At the rear of a small tracked carrier, two geared motors need a common seat between two upright side plates, whose inner faces lie 353 mm either side of the centreline and end 215 mm behind the rear bulkhead. The seat's top is 90 mm above ground and nothing may hang lower than 60 mm; M8 foot bolts pass through it at 160 and 334 mm either side of the centreline, 85 and 175 mm behind the bulkhead, with nuts reached from below. Each unit weighs about 18 kg and reacts up to 230 N m in either direction, which its two bolt rows pass on as a couple of 2.6 kN, in mud and spray; 120 are needed a year.

Both gearboxes must stand in one plane, so I make the seat a single plate across the full 706 mm, welded to the side plates and the bulkhead. It is S235, 4 mm thick, laser cut with its eight 9 mm holes in the same cut.

Three edges are held by welds; the rear one is free, and the rear bolt row lies only 40 mm from it. I turn that edge down 22 mm on the brake. Over the last 40 mm of plate, the lip makes the section more than thirty times as stiff as the flat sheet. Its lower edge is 68 mm above ground, inside the limit. From the rear bolts to the lip's inner face there are 36 mm, enough for a spanner on the nuts.

The plate is painted after welding. How far it twists under 230 N m is to be measured on the first frame.

The model, in build123d:

```python
"""Shelf. Carries the gearbox brackets; its free edge is turned down.

x = 0 is the centreline. y runs forward, and the bulkhead's rear face is at y = -440.
z = 0 is the underside of the flat plate, 86 mm above ground.
"""

from build123d import *

LENGTH = 1500
FENDER_L = 310
BAY_Y = LENGTH / 2 - FENDER_L
DRIVE_Y = -570
GEARBOX_X = 247
FACE_W = 106
BRACKET_BOLT_X, BRACKET_BOLT_PITCH, BRACKET_SLOT = 34, 90, (13, 9)
SIDE_X = 353
SHELF_Y = -655
SHELF_T = 4
SHELF_R = 4
SHELF_LIP = 22
SIDES = (-1, 1)


def bent_section(plane, corners, thickness, radius):
    """Bent sheet seen along its bends, from the corners of its middle line."""
    with BuildSketch(plane) as bent:
        with BuildLine():
            FilletPolyline(*corners, radius=radius + thickness / 2)
        trace(line_width=thickness)
    return bent.sketch


SHELF_BOLTS = [(side * GEARBOX_X + face * (FACE_W / 2 + BRACKET_BOLT_X), DRIVE_Y + end * BRACKET_BOLT_PITCH / 2)
               for side in SIDES for face in SIDES for end in SIDES]

middle = SHELF_T / 2
corners = [(-BAY_Y, middle), (SHELF_Y + middle, middle), (SHELF_Y + middle, SHELF_T - SHELF_LIP)]
with BuildPart() as shelf:
    extrude(bent_section(Plane.YZ, corners, SHELF_T, SHELF_R), amount=SIDE_X, both=True)
    with Locations(SHELF_BOLTS):
        Hole(BRACKET_SLOT[1] / 2)

result = shelf.part
```
